At each end of a slide's carriage, two rows of 3.175 mm balls must turn back, at up to 250 mm/s. From the middle of the carriage's end face, in the ball plane: loaded rows at ±20 mm, returns at ±11 mm, M2.5 threads at ±5 mm, 2 H7 holes 3 mm deep at ±7.2 mm and 2.6 mm below, and a 3.5 mm grease outlet 1.4 mm above. Half-round spacers of 3.8 mm radius guide the balls' inner side; their trunnions, 2.4 mm thick and 5.2 mm long, stand at ±15.5 mm. Rails face the part at ±20.4 mm, with grooves of 1.6 mm radius round the loaded rows. A flange passes 4.5 mm above the plane, and the floor is 6 mm below. Behind the part go a 1.5 mm rubber seal, to be squeezed to 1.25 mm, a stiff plate, and the legs of 0.6 mm wires crossing at both rows. That makes 3,000 a year.

Balls sliding round a bend want a slippery, exact plastic, and the small curved track wants a mould: acetal, with 1° of draft, 5° in the wires' grooves, and none on the pegs, the screw holes and the flat sides of the track and of the trunnions' seats.

The track turns at 4.5 mm radius and is 3.5 mm wide. Only its outer half is in the cap, so the core pulls straight out. At 39.6 × 8.4 mm the cap clears rails and flange, and 7.5 mm of depth leaves 1.25 mm behind the track.

Scoops 2.8 mm across reach into the rails' grooves. They start 3 mm out, where the track's line has curved 1.1 mm inward. The rail's groove leads the ball straight on until it meets the scoop's tip, its centre then 1.8 mm out, and the tip turns it into the bend.

Two pegs of 2.04 mm, off centre, line up the tracks and allow one way up only. A duct 1.2 mm wide leads grease to both turns. Collars 1.25 mm high carry the screws' force past the rubber and set its squeeze. Grooves 0.4 mm deep leave the wires proud for the seal to pinch, and pockets from behind thin the thick places.

The part in build123d (millimetres):

```python
"""Turnaround cap. Turns both ball rows round. y = 0 lies on the carriage's end, z = 0 in the plane of the balls."""

from build123d import *

CLEARANCE = {2.5: 2.9, 3: 3.4, 4: 4.5}
HOLE_EDGE = 0.3
DUCT_W, DUCT_DEPTH, DUCT_Z = 1.2, 1.5, 2.6
BALL_X = 20
TURN_R = 4.5
TRACK_D = 3.5
TURN_X, RETURN_X = BALL_X - TURN_R, BALL_X - 2 * TURN_R
TURN_CAP_W, TURN_CAP_H, TURN_CAP_T, TURN_CAP_CORNER = 2 * BALL_X - 0.4, 8.4, 7.5, 1
TURN_SCREW_X = 5
TURN_COLLAR_D = 5.2
TURN_CORE_X = 8.9
TURN_CORE_DEPTH = 3.3
SCOOP_D, SCOOP_Y = 2.8, 3
PEGS = [(s * 7.2, -2.6) for s in (-1, 1)]
PEG_D = 2
PEG_PRESS = 0.04
PEG_L = 2.5
TRUNNION_D = 2.4
TRUNNION_L = 5.2
WIRE_D = 0.6
WIRE_X = 1.95
WIRE_LEG = 4
WIRE_GROOVE_W = 0.9
WIRE_GROOVE_DEPTH = 0.4
SEAL_FITTED = 1.25
DRAFT = 1


def across(y):
    """The plane across the travel at y. Its x and y are the part's x and z, and it faces -y, toward the carriage."""
    return Plane.XZ.offset(-y)


def facing(point, way):
    """A place whose z points along way: the mouth of a hole, or the seat of a screw."""
    return Plane(origin=point, z_dir=way).location


def half_wheel(profile):
    """A sketch of radius and z, turned through half a circle about z toward +y."""
    with BuildPart() as wheel:
        with BuildSketch(Plane.XZ):
            add(profile)
        revolve(axis=Axis.Z, revolution_arc=180)
    return wheel.part


def wire_grooves():
    """The end seal pinches the wires' legs in these; they are deeper under the bends."""
    with BuildPart() as grooves:
        for x, length, depth in ((BALL_X, 2 * (WIRE_LEG - WIRE_X) + 1, WIRE_GROOVE_DEPTH), (BALL_X + WIRE_X - WIRE_D, 2 * WIRE_D, WIRE_GROOVE_DEPTH + WIRE_D / 2)):
            with BuildSketch(across(TURN_CAP_T)):
                with Locations((-x, 0), (x, 0)):
                    Rectangle(length, WIRE_GROOVE_W)
            extrude(amount=depth, taper=5)
    return grooves.part


pin, pin_top = TRUNNION_D / 2 + 0.05, TRUNNION_L / 2 + 0.6
with BuildSketch() as track:
    with BuildLine():
        Polyline((TURN_R, TRACK_D / 2), (pin, TRACK_D / 2), (pin, pin_top), (0, pin_top), (0, -pin_top), (pin, -pin_top), (pin, -TRACK_D / 2), (TURN_R, -TRACK_D / 2))
        ThreePointArc((TURN_R, -TRACK_D / 2), (TURN_R + TRACK_D / 2, 0), (TURN_R, TRACK_D / 2))
    make_face()
with BuildPart() as cap:
    with BuildSketch(across(TURN_CAP_T)):
        RectangleRounded(TURN_CAP_W, TURN_CAP_H, TURN_CAP_CORNER)
    extrude(amount=TURN_CAP_T, taper=DRAFT)
    with BuildSketch(across(TURN_CAP_T)):  # scoops that reach into the rails' grooves
        with Locations((-BALL_X, 0), (BALL_X, 0)):
            Circle(SCOOP_D / 2)
    extrude(amount=TURN_CAP_T - SCOOP_Y, taper=DRAFT)
    with Locations((-TURN_X, 0, 0), (TURN_X, 0, 0)):
        add(half_wheel(track.sketch), mode=Mode.SUBTRACT)
    with BuildSketch(across(0)):  # the carriage's end shuts this duct, which leads the outlet's grease over the screws to both turns
        with Locations((0, DUCT_Z)):
            Rectangle(2 * RETURN_X + DUCT_W, DUCT_W)
        with Locations((-RETURN_X, 0), (RETURN_X, 0)):
            Rectangle(DUCT_W, DUCT_Z, align=(Align.CENTER, Align.MIN))
    extrude(amount=-DUCT_DEPTH, taper=DRAFT, mode=Mode.SUBTRACT)
    with BuildSketch(across(0)):  # two tight pegs line the turns up with the grooves and returns, and fit one way up only
        with Locations(*PEGS):
            Circle((PEG_D + PEG_PRESS) / 2)
    extrude(amount=PEG_L)
    chamfer(cap.edges().group_by(Axis.Y)[0], HOLE_EDGE)
    with BuildSketch(across(TURN_CAP_T)):  # cored from behind
        RectangleRounded(3.6, TURN_CAP_H - 3.6, 0.8)
    extrude(amount=TURN_CAP_T - 2 * DUCT_DEPTH, taper=DRAFT, mode=Mode.SUBTRACT)
    with BuildSketch(across(TURN_CAP_T)):
        with Locations((-TURN_CORE_X, 0), (TURN_CORE_X, 0)):
            RectangleRounded(2, TURN_CAP_H - 3, 0.8)
    extrude(amount=TURN_CORE_DEPTH, taper=DRAFT, mode=Mode.SUBTRACT)
    with BuildSketch(across(TURN_CAP_T)):  # collars that take the screws' force past the seal, and set its squeeze
        with Locations((-TURN_SCREW_X, 0), (TURN_SCREW_X, 0)):
            Circle(TURN_COLLAR_D / 2)
    extrude(amount=-SEAL_FITTED, taper=DRAFT)
    add(wire_grooves(), mode=Mode.SUBTRACT)
    with Locations(*[facing((s * TURN_SCREW_X, TURN_CAP_T, 0), (0, 1, 0)) for s in (-1, 1)]):
        Hole(CLEARANCE[2.5] / 2)

result = cap.part
```
